- Sits on a crawler's deck, carries the feet of its camera arm, and keeps the lift motor dry under 10 m of water.
- Datum: deck seat z 0, front face y 0 (y backward), middle x 0.
- Deck recess 47.2 x 120.2; M4 threads at (±18, 15), M3 at (±20.3, 111). Its O-ring surrounds a field 29 mm wide, from y 21.5 to 116, where the leads come up.
- Screw axis at z 16: bearing 26 x 12 from y 8 to 20. In front, a sealed cap, 34.8 wide and 4.5 thick, with M3 screws at ±12.5 and ±11.5 from the axis.
- Motor 28 mm, on a bracket, from y 34 to 112.
- Upper links: pivots at y 90, z 42, x ±23.5. Lower links: y 40, z 24, x ±36.5. Each pivot has an 8 mm sleeve and an M5 screw.
- Two 6 mm cables leave forward through M10 x 1 glands.
- The screw pulls forward with up to 950 N and the arm pushes back as hard.
- 60 a year.

The screw's pull and the arm's push are equal and opposite, so one solid piece carries both bearing and pivots. The 950 N then closes inside the housing instead of shearing the deck screws. The cap's four M3 screws take about 240 N each.

At 60 a year it is milled from 6061 billet and anodised. The motor room is cut from below, with exactly the outline of the field that the deck's O-ring surrounds. That leaves side walls of 9 mm and a roof of 2.5 mm.

The body is 47 mm wide, so the upper links pass close beside it. Bosses of 18 x 17 mm reach out to x ±36.5 for the lower links, which swing outside the upper ones.

A tower at the back carries the upper pivots and the glands. A well of 23 x 14 mm inside it leads the cables' cores up from the motor room. At the front, two posts take the long M4 screws, with a gap between them where the cables lie when the arm is folded.

The model, in CadQuery:

```python
"""Lift housing, drawn in the crawler's coordinates: the brief's datum lies at x 0, y 244, z 37."""

from math import radians, tan
import cadquery as cq

AHEAD = (0, -1, 0)
UP = (0, 0, 1)
SIDES = (1, -1)
PITCH = {1.6: 0.35, 2: 0.4, 2.5: 0.45, 3: 0.5, 4: 0.7, 5: 0.8, 6: 1, 8: 1.25}
CLEAR = {2: 2.4, 2.5: 2.9, 3: 3.4, 4: 4.5, 5: 5.5, 6: 6.6}
DRILL_POINT = 140
LEAD = 0.5
SEAT_FLOOR = 37
SCREW_Z = 53
HOUSING_HALF, HOUSING_FRONT, HOUSING_BACK, HOUSING_TOP, POST_TOP = 23.5, 244, 364, 70, 85
POST_X, POST_FRONT, POST_BACK, TOWER_FRONT, LUG_R, BOSS_HALF = (13.5, 22.5), 252, 266, 316, 8.5, 9
ROOM_HALF = 14.5
ROOM_FRONT = 265.5
ROOM_BACK = 360
ROOM_TOP = 67.5
WELL = (11.5, 322, 336, 85)
POST_SCREWS = [(-18, 259), (18, 259)]
HOUSING_SCREWS = [(-20.3, 355), (20.3, 355)]
LIFT_BEARING = (10, 26, 12)
LIFT_BEARING_Y = 252
LOCK_NUT_Y = LIFT_BEARING_Y + LIFT_BEARING[2]
LIFT_CAP_HALF = 17.5
LIFT_CAP_BACK = 248.5
LIFT_CAP_SCREWS = [(a * 12.5, SCREW_Z + b * 11.5) for a in SIDES for b in SIDES]
GLAND_X = 8
GLAND_Z = 79.5
GLAND_THREAD = 10
PIVOT_D = 8
PIVOT_PILOT = 1.5
LOWER_PIVOT, UPPER_PIVOT, LOWER_FACE = (284, 61), (334, 79), 36.5


def block(x0, x1, y0, y1, z0, z1):
    """A box between the given limits."""
    return cq.Workplane("XY", origin=(x0, y0, z0)).box(x1 - x0, y1 - y0, z1 - z0, centered=False)


def holes(points, way, *steps, lead=0, pointed=False):
    """Stepped holes (diameter, depth) from faces that look the given way; lead chamfers the mouth."""
    section, top = [(0, 0)], 0
    for d, depth in steps:
        section += [(d / 2 + lead, 0), (d / 2, -lead)] if lead and not top else [(d / 2, -top)]
        section.append((d / 2, -depth))
        top = depth
    section.append((0, -top - pointed * steps[-1][0] / 2 / tan(radians(DRILL_POINT / 2))))
    tool = cq.Workplane("XZ").polyline(section).close().revolve(360, (0, 0, 0), (0, 1, 0)).val()
    return cq.Compound.makeCompound([tool.moved(cq.Plane(origin=point, normal=way).location) for point in points])


def tapped(points, way, d, depth, pitch=None):
    """Blind threads, drilled two pitches deeper."""
    pitch = pitch or PITCH[d]
    return holes(points, way, (d, depth), (d - pitch, depth + 2 * pitch), pointed=True)


def pivot_seats(points, way):
    """A pilot for the pivot sleeve, and the thread of its screw."""
    return holes(points, way, (PIVOT_D, PIVOT_PILOT), (5, PIVOT_PILOT + 7.9), (5 - PITCH[5], PIVOT_PILOT + 9.2), pointed=True)


y, z = UPPER_PIVOT
housing = block(-HOUSING_HALF, HOUSING_HALF, HOUSING_FRONT, HOUSING_BACK, SEAT_FLOOR, HOUSING_TOP).edges("|Z").fillet(3.5)
tower = (
    block(-HOUSING_HALF, HOUSING_HALF, TOWER_FRONT, y + LUG_R, HOUSING_TOP, z + LUG_R)
    .edges(">Y and >Z")
    .fillet(LUG_R)
)
housing = housing.union(tower)
for side in SIDES:  # posts; the cables lie between them when the lift is folded
    x0, x1 = sorted(side * x for x in POST_X)
    housing = housing.union(block(x0, x1, POST_FRONT, POST_BACK, HOUSING_TOP, POST_TOP).edges("|Z").fillet(3))
boss = (
    block(-LOWER_FACE, LOWER_FACE, LOWER_PIVOT[0] - BOSS_HALF, LOWER_PIVOT[0] + BOSS_HALF, LOWER_PIVOT[1] - BOSS_HALF, LOWER_PIVOT[1] + BOSS_HALF - 1)
    .edges("|X")
    .fillet(1)
)
housing = housing.union(boss)
for side in SIDES:
    housing = housing.cut(pivot_seats([(side * LOWER_FACE, *LOWER_PIVOT), (side * HOUSING_HALF, *UPPER_PIVOT)], (side, 0, 0)))

# motor room, seats of the thrust bearing and its cap, and cable well
half, y0, y1, roof = WELL
housing = (
    housing
    .cut(block(-ROOM_HALF, ROOM_HALF, ROOM_FRONT, ROOM_BACK, SEAT_FLOOR, ROOM_TOP).edges("|Z").fillet(5.5))
    .cut(block(-LIFT_CAP_HALF, LIFT_CAP_HALF, HOUSING_FRONT, LIFT_CAP_BACK, SEAT_FLOOR, HOUSING_TOP))
    .cut(holes([(0, LIFT_CAP_BACK, SCREW_Z)], AHEAD, (LIFT_BEARING[1], LOCK_NUT_Y - LIFT_CAP_BACK), (22, ROOM_FRONT - LIFT_CAP_BACK + 2), lead=LEAD))
    .cut(tapped([(a, LIFT_CAP_BACK, b) for a, b in LIFT_CAP_SCREWS], AHEAD, 3, 8.3))
    .cut(block(-half, half, y0, y1, ROOM_TOP, roof).edges("|Z").fillet(5.5))
    .cut(tapped([(side * GLAND_X, TOWER_FRONT, GLAND_Z) for side in SIDES], AHEAD, GLAND_THREAD, 7, 1))
    .cut(holes([(a, b, POST_TOP) for a, b in POST_SCREWS], UP, (CLEAR[4], POST_TOP - SEAT_FLOOR)))
    .cut(holes([(a, b, HOUSING_TOP) for a, b in HOUSING_SCREWS], UP, (CLEAR[3], HOUSING_TOP - SEAT_FLOOR)))
)

result = housing
```
